A welding robot carries its wire spool on the side of its turret, and this part holds the spool's hub and the guide that leads the wire off. It sits on a flat pad with four M8 threads, 90 mm apart fore and aft and 60 mm in height. Measured from the lower rear thread, the hub's centre lies 38 mm forward and 143 mm up; the hub has a 108 mm flange and three M6 threads on an 84 mm circle, one at the top. The guide's post stands 26 mm forward and 328 mm up, on two M4 threads 12 mm apart, on a line that falls 40° toward the front. A full spool weighs 16 kg, with its middle 111.5 mm out from the pad. The shop needs 80 a year, for use among spatter.

All three interfaces can lie in one plane, so a flat plate does the job without a bend or weld. I laser cut it from 6 mm S235, drill the small holes in a jig and powder coat it.

The spool bends the plate outward with 16 × 9.81 × 0.1085 = 17 N m. The weakest section runs through the two lower hub holes, where 120 mm of width leaves 107 mm. The stress there is 17,000 × 6 / (107 × 6²) = 26.5 MPa, which leaves plenty for the jerks of a turning robot.

The upright is 120 mm wide, so the hub's 108 mm flange bears on metal all round. It runs on up to the guide post. The foot widens to 190 mm around the four M8 screws. Corners are rounded to 5 mm.

The model, in CadQuery:

```python
"""Spool bracket. x runs forward from the turret's axis and y up from the robot's foot, so the lower rear M8 hole lies at (-66, 312).
The hub and the guide post stand on the face at z = 0; the face at z = 6 lies on the pad."""

import cadquery as cq

CLEAR = {3: 3.4, 4: 4.5, 5: 5.5, 6: 6.6, 8: 9, 10: 11, 12: 13.5, 16: 18}

SPOOL_HOLES = [(-66, 312), (24, 312), (-66, 372), (24, 372)]
SPOOL_PLATE = [(-95, 290), (95, 290), (95, 400), (38, 400), (38, 665), (-82, 665), (-82, 400), (-95, 400)]
SPOOL_T = 6
SPINDLE_XZ = (-28, 455)
WIRE_GUIDE_XZ = (-40, 640)
WIRE_GUIDE_TILT = 40
GUIDE_POST_BOLTS = 12

bracket = (
    cq.Workplane("XY")
    .polyline(SPOOL_PLATE)
    .close()
    .extrude(SPOOL_T)
    .edges("|Z")
    .fillet(5)
)

bracket = (
    bracket.faces(">Z")
    .workplane(origin=(0, 0, SPOOL_T))
    .pushPoints(SPOOL_HOLES)
    .hole(CLEAR[8])
)

bracket = (
    bracket.faces(">Z")
    .workplane(origin=(*SPINDLE_XZ, SPOOL_T))
    .polarArray(84 / 2, 90, 360, 3)
    .hole(CLEAR[6])
)

# the guide post is tilted clockwise as seen from +z, towards the spool
bracket = (
    bracket.faces(">Z")
    .workplane(origin=(*WIRE_GUIDE_XZ, SPOOL_T))
    .polarArray(GUIDE_POST_BOLTS / 2, -WIRE_GUIDE_TILT, 360, 2)
    .hole(CLEAR[4])
)

result = bracket
```
